We need the upper cover for the electronics bay of a four-rotor crop sprayer, 300 a year. The datum is the craft's centre, with z = 0 in the plane of the arms and y to the rear.

It meets the lower cover at z = 0 on a 350 mm square rim. The rim's corners are cut off 226 mm from the centre, and its sides lie 2 mm back between them. A 39 mm collar leaves at each corner, centred on z = 0.

Eight 4.2 mm studs end at z = 32, at (±124, ±62), (147, -26), (147, 12), (-147, -26) and (-147, 20). Sleeves round them will be cut to suit. A canopy stands on the cover at z = 32, clear inside over x ±135 and y -155 to 144. Within it, a 159 x 204 mm battery tray and a receiver reaching y = -139 come up through the cover.

A plug, 32 mm wide from z = 6 to 20, leaves at the rear centre. Let air in at the front. Expect spray and washing.

The cover carries little load but is wide and shallow, and 300 a year doesn't justify a large injection mould. I vacuum form it in 2 mm ABS and paint it.

Forming wants an open dish without undercuts. The walls lean 4.5 degrees at front and rear and 6 degrees at the sides, then bevel in to a flat deck at z = 32, where the canopy stands.

The router cuts everything else. An opening of 224 x 280 mm with 20 mm corners passes the tray and clears the receiver by 3 mm, while its edge stays under the canopy. The stud holes are 4.7 mm, so the 4.2 mm studs come through and the screws clamp on metal, not on plastic. The corner notches are 40.5 mm across, 0.75 mm clear of the collars all round.

At the rear, a notch 36 mm wide and 22 mm high clears the plug by 2 mm at the sides and top. Ten slits, 2.4 mm wide, let air in through the front wall.

The part in CadQuery (millimetres):

```python
"""Upper shell."""

import math
import cadquery as cq

ARM_ANGLES = (45, 135, 225, 315)
CORNER_R = 226
BODY_HALF, SHELL_WALL = 175, 2
SHELL_RECESS, SHELL_CORNER = 2, 110  # the sides lie back between the four corners
UPPER_ROWS = ((0, 0, 0), (19, 1.5, 2), (28, 5.5, 9), (32, 12, 20))  # height, inset at front and rear, inset at the sides
DECK_Z = UPPER_ROWS[-1][0]
NOTCH_D = 40.5
HATCH, HATCH_Y, HATCH_R = (224, 280), -2, 20
VENT_X, VENT_PITCH, VENT_COUNT, VENT_W, VENT_LEAN, VENT_Z = 72, 6.5, 5, 2.4, 4, (5, 14)
DECK_SCREWS = [(x, y) for x in (-124, 124) for y in (-62, 62)]
SHELL_HOLE = 4.7
PLUG_NOTCH = (36, 22, 4)
CANOPY_REAR = 146
CANOPY_SCREWS = [(147, -26), (147, 12), (-147, -26), (-147, 20)]  # wider apart at -x, so the canopy goes on one way only


def offset_path(points, by):
    """An open run of corners, moved to its left."""
    points = [cq.Vector(p) for p in points]
    ways = [(b - a).normalized() for a, b in zip(points, points[1:])]
    sides = [cq.Vector(-w.y, w.x) for w in (ways[0], *ways, ways[-1])]
    moved = [p + (a + b) * (by / (1 + a.dot(b))) for p, a, b in zip(points, sides, sides[1:])]
    return [(p.x, p.y) for p in moved]


def body_outline(ends, sides, corner=SHELL_CORNER):
    """The body's plan: a square with its corners cut off and its sides set back."""
    reach = (CORNER_R - (ends + sides) / 2) * math.sqrt(2)
    points = []
    for k, (c, s) in enumerate(((1, 0), (0, 1), (-1, 0), (0, -1))):
        half = BODY_HALF - (ends if k % 2 else sides)
        run = [(half, reach - half), (half, corner + SHELL_RECESS), (half - SHELL_RECESS, corner)]
        side = [(x, -y) for x, y in run] + run[::-1]
        points += [(x * c - y * s, x * s + y * c) for x, y in side]
    return points


def shell_body(rows, wall=0, skirt=0):
    """A shell's outside, or with a wall its room, standing on z = 0 and reaching skirt below."""
    ends, sides = (offset_path([(-row[k], row[0]) for row in rows] + [(-50, rows[-1][0])], wall)[:-1] for k in (1, 2))
    sections = [(z, -a, -b) for (a, z), (b, _) in zip(ends, sides)]
    (z0, *low), (z1, *high) = sections[:2]
    sections[0] = (-skirt, *(a - (b - a) * (skirt + z0) / (z1 - z0) for a, b in zip(low, high)))
    corner = SHELL_CORNER + wall * math.tan(math.pi / 8)
    wires = [
        cq.Wire.makePolygon([cq.Vector(x, y, z) for x, y in body_outline(a, b, corner)], close=True)
        for z, a, b in sections
    ]
    return cq.Workplane(obj=cq.Solid.makeLoft(wires, True))


def shell(rows):
    """A formed half of the body, open at z = 0, with notches for the collars."""
    half = shell_body(rows).cut(shell_body(rows, SHELL_WALL, 1))
    collar = (
        cq.Workplane("XY")
        .cylinder(30, NOTCH_D / 2)
        .rotate((0, 0, 0), (0, 1, 0), 90)
        .translate((CORNER_R, 0, 0))
    )
    for angle in ARM_ANGLES:
        half = half.cut(collar.rotate((0, 0, 0), (0, 0, 1), angle))
    return half


def vents():
    """The vent slits across the front."""
    places = [side * VENT_X + (k - (VENT_COUNT - 1) / 2) * VENT_PITCH for side in (-1, 1) for k in range(VENT_COUNT)]
    rise = VENT_Z[1] - VENT_Z[0]
    return (
        cq.Workplane("XZ", origin=(0, -BODY_HALF, 0))
        .pushPoints([(x, sum(VENT_Z) / 2) for x in places])
        .slot2D(math.hypot(VENT_LEAN, rise) + VENT_W, VENT_W, math.degrees(math.atan2(rise, VENT_LEAN)))
        .extrude(-10)
    )


def rear_notch(size, z):
    """The room of a notch in a rear wall, from its rim at z."""
    wide, high, radius = size
    return (
        cq.Workplane("XZ", origin=(0, BODY_HALF, z))
        .rect(wide, 2 * high)
        .extrude(BODY_HALF - CANOPY_REAR + 10)
        .edges("|Y")
        .fillet(radius)
    )


hatch = cq.Workplane("XY").center(0, HATCH_Y).rect(*HATCH).extrude(DECK_Z).edges("|Z").fillet(HATCH_R)
screw_holes = cq.Workplane("XY").pushPoints(DECK_SCREWS + CANOPY_SCREWS).circle(SHELL_HOLE / 2).extrude(DECK_Z)

result = (
    shell(UPPER_ROWS)
    .cut(hatch)
    .cut(screw_holes)
    .cut(rear_notch(PLUG_NOTCH, 0))
    .cut(vents())
)
```
